Two of these carry the grip over a drone's battery tray. The crew lifts the loaded aircraft by it, 178 N, and a hand near one end puts nearly all of that on one upright.

Datum: the upright's outer face is x = 0, with x inward; the tray's top is z = 0; y = 0 is the grip's line. The grip is a tube 25 mm across, along x at z = 131, whose end is at x = 3. The tray has two screw holes for M3 at x = 4.5, y = ±9, reached from below. Packs stand between the uprights from x = 22 inward, up to z = 83.

A rubber strap crosses the packs on each side of the grip, at y = 14 and y = −14. It hooks on an M3 shoulder screw that enters in the y direction at x = −2.5, z = 19.

Hard knocks in transport, and rain. 400 a year.

I mill the upright in one piece from 6061 bar, so that no joint lies between grip and tray. It is 9 mm thick, which leaves 13 mm to the packs, and 28 mm wide.

At the top a ferrule 28 mm across reaches 24 mm inward, above the packs. The tube is bonded 21 mm deep in its 25.1 mm bore, against a 3 mm floor that closes the outside.

The packs set the grip's height. The tallest reach z = 83 and the tube's underside is at z = 118.5, which leaves 35.5 mm where fingers need about 35 mm. With the grip's line 25 mm lower, at z = 106, only 10.5 mm would be left, and a hand couldn't close round it.

A slot 60 × 20 mm takes out weight and leaves two legs of 4 × 9 mm. With the whole 178 N on one upright, from a hand 60 mm in, they bend at most by 178 × 60 / 108 mm³ = 99 MPa, under half of the alloy's yield.

Two M3 threads 8.5 mm deep in the foot take the tray's screws. The strap screws lie outside the 9 mm plate, so a lug 6 mm deep and 10 mm high stands out at z = 19. It is tapped from both edges, and the same part fits either end of the grip.

CAD program (FreeCAD, mm):

```python
"""Handle upright. x from its outer face inward, z from the tray."""

import FreeCAD as App
import Part
from FreeCAD import Vector

M3 = 3
M3_CORE = 2.5
TAP_RUNOUT = 2
BOND = 0.1  # glue gap on a diameter
LEAD_IN = 0.3
HANDLE_X = 102.5
GRIP_Z = 131  # leaves 35.5 for fingers above the tallest packs
GRIP_D = 25
UPRIGHT_T, UPRIGHT_W, FERRULE_D, FERRULE_L, FERRULE_FLOOR = 9, 28, 28, 24, 3
UPRIGHT_WINDOW = (58, 60, 20)  # z, height, width
UPRIGHT_SCREWS, UPRIGHT_THREAD = [(4.5, -9), (4.5, 9)], 8.5
STRAP_LUG, STRAP_X, STRAP_Z = (6, 10), 105, 19


def holes(piece, points, d, depth, into):
    """Holes from points on a face down into the piece."""
    for p in points:
        piece = piece.cut(Part.makeCylinder(d / 2, depth, p, into))
    return piece


def tapped(piece, points, thread, into):
    piece = holes(piece, points, M3, thread, into)
    return holes(piece, points, M3_CORE, thread + TAP_RUNOUT, into)


def bore(piece, at, d, depth, into):
    """A hole with a lead-in at its mouth."""
    piece = holes(piece, [at], d, depth, into)
    return piece.cut(Part.makeCone(d / 2 + LEAD_IN, d / 2, LEAD_IN, at, into))


def window(z, height, width, depth):
    """An upright slot through the plate, centred at z."""
    r = width / 2
    low, high = z - height / 2 + r, z + height / 2 - r
    outline = [
        Part.LineSegment(Vector(0, r, low), Vector(0, r, high)),
        Part.Arc(Vector(0, r, high), Vector(0, 0, high + r), Vector(0, -r, high)),
        Part.LineSegment(Vector(0, -r, high), Vector(0, -r, low)),
        Part.Arc(Vector(0, -r, low), Vector(0, 0, low - r), Vector(0, r, low)),
    ]
    wire = Part.Wire([c.toShape() for c in outline])
    return Part.Face(wire).extrude(Vector(depth, 0, 0))


STRAP_STUDS = [(HANDLE_X - STRAP_X, STRAP_Z)]

upright = Part.makeBox(UPRIGHT_T, UPRIGHT_W, GRIP_Z, Vector(0, -UPRIGHT_W / 2, 0))
upright = upright.cut(window(*UPRIGHT_WINDOW, UPRIGHT_T))
ferrule = Part.makeCylinder(FERRULE_D / 2, FERRULE_L, Vector(0, 0, GRIP_Z), Vector(1, 0, 0))
lug = Part.makeBox(
    STRAP_LUG[0], UPRIGHT_W, STRAP_LUG[1],
    Vector(-STRAP_LUG[0], -UPRIGHT_W / 2, STRAP_Z - STRAP_LUG[1] / 2),
)
upright = upright.fuse(ferrule).fuse(lug).removeSplitter()

upright = bore(upright, Vector(FERRULE_L, 0, GRIP_Z), GRIP_D + BOND, FERRULE_L - FERRULE_FLOOR, Vector(-1, 0, 0))
upright = tapped(upright, [Vector(x, y, 0) for x, y in UPRIGHT_SCREWS], UPRIGHT_THREAD, Vector(0, 0, 1))
for side in (1, -1):
    studs = [Vector(x, -side * UPRIGHT_W / 2, z) for x, z in STRAP_STUDS]
    upright = tapped(upright, studs, UPRIGHT_THREAD, Vector(0, side, 0))

result = upright
Part.show(result)
```
